Design the seat on top of each leg of a machine base, where the upper frame is bolted down and levelled.

Take the leg's axis as datum, with y pointing inward. The leg is a 76 mm square tube, 5 mm wall, cut square. A cross tie on its inward side and a rail on one x side, both of the same tube, are welded to it with their tops flush with its end. The frame above comes down on a flat pad of 88 mm (x) by 100 mm (y), centred on the same axis. That pad has two 13.5 mm holes for M12 bolts at x ±18, y -22. An M10 jack screw comes down through it at x 6, y -40, and pushes on your part while shims go in.

The frame with a board on it weighs about 1040 kg over four legs. During levelling one corner may carry 5 kN, all on the jack screw. Bolts can only be reached from above. We build 12 a year.

Nobody can hold a nut inside the leg, so the pad itself carries the threads. In 12 mm S235 plate an M12 thread is one diameter long, and both holes lie over the tube's open middle, where the bolt ends have room.

The outline repeats the upper pad, 88 x 100 mm, so the shims are held over the full face. On the leg's two open sides the ledge, 6 mm in x and 12 mm in y, takes the weld from below. On the other two the pad's edge lies on the rail and the tie, and is welded down to them once they are in place. The jack screw lands 2 mm outside the leg's face. Its 5 kN then bends the plate by only 10 N m, about 5 MPa over the 88 mm width.

It is a flat laser-cut blank with 3 mm corners and two tapped holes.

The model, in CadQuery:

```python
"""Base pad."""

import cadquery as cq

THICK = 12
PAD = (88, 100)
PAD_BOLTS = [(-18, -22), (18, -22)]

hole = 12

result = (
    cq.Workplane("XY")
    .box(*PAD, THICK, centered=(True, True, False))
    .edges("|Z")
    .fillet(3)
    .cut(cq.Workplane("XY").pushPoints(PAD_BOLTS).circle(hole / 2).extrude(THICK))
)
```
